One plate under a drone's hull carries landing gear, load hook and camera. Datum: aircraft centre, x forward; all positions in mm.

- Hull: four M5 bolts at (±85, ±82).
- Two leg beams lie underneath along y at x ±85, 15 wide near the middle, with M4 screws at y ±94.
- Load hook: four M3 from below at (±7, ±19). It pulls down with 93 N.
- Its actuator: M3 at (±15, 56) and (±15, 92).
- Camera: four rubber dampers at x 173 and 223, y ±25. Their necks snap into 7 mm holes in 2 mm sheet.
- Two antenna sockets, 6.35 across, at (−190, ±42).
- Leads pass at (180, 0) and (0, 50), 14 mm each.
- A stop button in the hull at (−116, 0), 16 across, must be reached from below.

Only 5 mm lies between plate and hull. Wet, 60 a year.

The dampers want 2 mm sheet and everything sits on one plane, so I cut one flat plate from 2 mm 6061-T6 by laser. It is 438 mm long and 200 mm wide at the beams, and narrows toward the camera and the antennas.

Windows take out weight where nothing is fastened: four of 46 × 54 mm round the hook, and one behind the camera. A sixth, 28 × 90 mm, opens the way to the stop button.

The hook's load runs to the beams along a strip 54 mm wide between the windows. Half of it, 46.5 N, acts 55.5 mm from the beam at the window's edge, where the section modulus is 36 mm³. That gives 72 MPa, so there is room for gusts.

There is little height above the plate and hook and actuator are screwed from below. Their eight holes are therefore 4.2 mm, for self-clinching M3 nuts and standoffs.

The laser leaves every cut edge sharp, and the leads and the dampers' soft necks would chafe on it. All cut edges are therefore broken by 0.3 mm, except at the eight 4.2 mm holes, where the clinched parts need the full edge to grip.

The model, in build123d:

```python
"""Belly plate."""

from build123d import *

clearance_hole = {2: 2.4, 2.5: 2.9, 3: 3.4, 4: 4.5, 5: 5.5}
edge_break = 0.3  # on all cut edges but those of the clinch holes
release_port = (0, 50)
belly_port_d = 14
pillar_x = 85
pillar_y = 82
clinch_hole = 4.2
button_spot = (-116, 0)
plate_thick = 2
plate_outline = [(236, 38), (170, 44), (105, 100), (-105, 100), (-160, 58), (-202, 54)]
beam_screw_y = 94
whip_x = -190
whip_y = 42
sma_hole = 6.5
pan_x = 198
damper_pitch = 50
damper_hole = 7
plate_port_x = 180
clevis_screw_x, clevis_screw_y = 7, 19
actuator_screw_x = 15
actuator_screw_ys = (56, 92)


def corners(x, y):
    return [(x, y), (-x, y), (-x, -y), (x, -y)]


def both_sides(half):
    return half + [(x, -y) for x, y in half[::-1]]


def damper_spots():
    return corners(damper_pitch / 2, damper_pitch / 2)


clevis_screws = corners(clevis_screw_x, clevis_screw_y)
actuator_screws = [(side * actuator_screw_x, y) for y in actuator_screw_ys for side in (1, -1)]

with BuildPart() as plate:
    with BuildSketch() as plan:
        Polygon(*both_sides(plate_outline), align=None)
        fillet(plan.vertices(), 8)
        with Locations(corners(45, 54)):
            RectangleRounded(46, 54, 10, mode=Mode.SUBTRACT)
        with Locations((132, 0)):
            RectangleRounded(44, 60, 10, mode=Mode.SUBTRACT)
        with Locations(button_spot):
            RectangleRounded(28, 90, 10, mode=Mode.SUBTRACT)
    extrude(amount=plate_thick)
    for spots, d in ((corners(pillar_x, pillar_y), clearance_hole[5]), (corners(pillar_x, beam_screw_y), clearance_hole[4]),
                     ([(plate_port_x, 0), release_port], belly_port_d), ([(pan_x + x, y) for x, y in damper_spots()], damper_hole),
                     ([(whip_x, whip_y), (whip_x, -whip_y)], sma_hole)):
        with Locations(spots):
            Hole(d / 2)
    chamfer(plate.edges().group_by(Axis.Z)[0] + plate.edges().group_by(Axis.Z)[-1], edge_break)
    with Locations(clevis_screws + actuator_screws):  # after the chamfer, so that their edges stay full
        Hole(clinch_hole / 2)

result = plate.part
```
